Hirers swap the drone's battery many times a day, and it must sit in the same place each time. Design what holds it on top of the tank.

Datum: the middle of the pack's base, x across, y to the rear.
- Pack: 188 mm in x, 210 mm in y, 48 mm high, 4.2 kg. The edges of its base are rounded, by 3 mm at the sides and 2.5 mm at the ends. At the rear its two outlets overhang by 14 mm, starting 14 mm above the base.
- Tank: M5 inserts at x = ±108, y = −84 and +78. Spacers hold your part 3 mm above the tank.
- Two hook-and-loop straps, 25 mm wide and 1.5 mm thick, go over the pack and back beneath your part.

The pack is lifted in and slid out to the rear, with 40 mm of free height above it. A hard landing gives three times its weight, 124 N. Rain and spray run down onto it. 400 a year.

The straps hold the pack down, so the tray has to locate it sideways and survive the swaps. It is one piece of 1.52 mm 5052-H32 sheet, an alloy that bends without cracking and resists wet. It is laser cut, with four lips bent up.

The lips stand 0.5 mm off the pack on every side. They rise 9.5 mm above the floor, which is 4.5 mm below the rear outlets and low enough to lift the pack over. The end lips are 170 mm wide. The side lips are only 34 mm, which leaves the edges free for straps and screws, and 3 mm reliefs beside them keep the bends from tearing.

Strap slots of 32 × 5 mm lie at x = ±107, and the straps pass through the 3 mm gap under the floor. The floor is 232 mm wide to reach the inserts. Sixteen slots of 58 × 10 mm drain and lighten it.

Hands and pack meet the lips' upper corners at every swap. Square corners in 1.52 mm sheet could cut a hand or the pack's cover, so these are rounded to 3 mm. All cut edges are deburred before bending, those of the strap slots too, where burrs would fray the straps.

CAD program (CadQuery, mm):

```python
"""Battery tray.

x = y = 0 is the middle of the pack; z = 0 is the floor's underside, so the pack's base lies at z = TRAY_T.
TRAY_INSERTS and BELT_Y are places on the drone, where the pack's middle is at y = TRAY_Y.
All cut edges are deburred before bending.
"""

import cadquery as cq

CLEAR = {3: 3.4, 4: 4.5, 5: 5.5}
TANK_TOP = 324
TRAY_INSERTS = [(x, y, TANK_TOP) for x in (-108, 108) for y in (-62, 100)]
TRAY_W = 232
TRAY_T = 1.52
TRAY_Y = 22
LIP_H, LIP_BEND, LIP_PLAY, END_LIP_W, SIDE_LIP_W, LIP_RELIEF = 11, 1.6, 0.5, 170, 34, 3  # lips box the pack in
LIP_CORNER = 3  # hands and pack meet the lips' upper corners
BATTERY_SECTION, BATTERY_L = [(0, 0, 0), (94, 0, 3), (94, 28, 10), (78, 42, 20), (0, 48, 300)], 210
BELT_Y = (-28, 66)
BELT_SLOT_X, BELT_SLOT = 107, (32, 5)
TRAY_SLOT, TRAY_SLOT_GRID = (58, 10), (84, 24, 2, 8)

TRAY_FLAT = (BATTERY_SECTION[1][0] + LIP_PLAY - LIP_BEND, BATTERY_L / 2 + LIP_PLAY - LIP_BEND)  # from the middle to the bends


def tray_floor():
    return (
        cq.Workplane("XY")
        .rect(TRAY_W, 2 * TRAY_FLAT[1])
        .extrude(TRAY_T)
        .edges("|Z")
        .fillet(14)
        .pushPoints([(side * (TRAY_FLAT[0] + TRAY_W / 2), 0) for side in (-1, 1)])
        .rect(TRAY_W, SIDE_LIP_W + 2 * LIP_RELIEF)
        .cutBlind(TRAY_T)
        .rarray(*TRAY_SLOT_GRID)
        .slot2D(*TRAY_SLOT)
        .cutBlind(TRAY_T)
        .pushPoints([(x, y - TRAY_Y) for x in (-BELT_SLOT_X, BELT_SLOT_X) for y in BELT_Y])
        .slot2D(*BELT_SLOT, angle=90)
        .cutBlind(TRAY_T)
        .pushPoints([(x, y - TRAY_Y) for x, y, _ in TRAY_INSERTS])
        .circle(CLEAR[5] / 2)
        .cutBlind(TRAY_T)
    )


outer = LIP_BEND + TRAY_T


def lip(flat, wide):
    """A lip on the +x side, with its bend starting at x = flat."""
    return (
        cq.Workplane("XZ", origin=(flat, 0, 0))
        .moveTo(-1, 0)
        .lineTo(0, 0)
        .tangentArcPoint((outer, outer), relative=False)
        .lineTo(outer, LIP_H)
        .lineTo(LIP_BEND, LIP_H)
        .lineTo(LIP_BEND, outer)
        .tangentArcPoint((0, TRAY_T), relative=False)
        .lineTo(-1, TRAY_T)
        .close()
        .extrude(wide / 2, both=True)
    )


part = tray_floor()
for turn, flat, wide in zip((0, 90, 180, 270), TRAY_FLAT * 2, (SIDE_LIP_W, END_LIP_W) * 2):
    part = part.union(lip(flat, wide).rotate((0, 0, 0), (0, 0, 1), turn))

result = part.faces(">Z").edges().filter(lambda e: e.Length() < 2 * TRAY_T).fillet(LIP_CORNER)
```
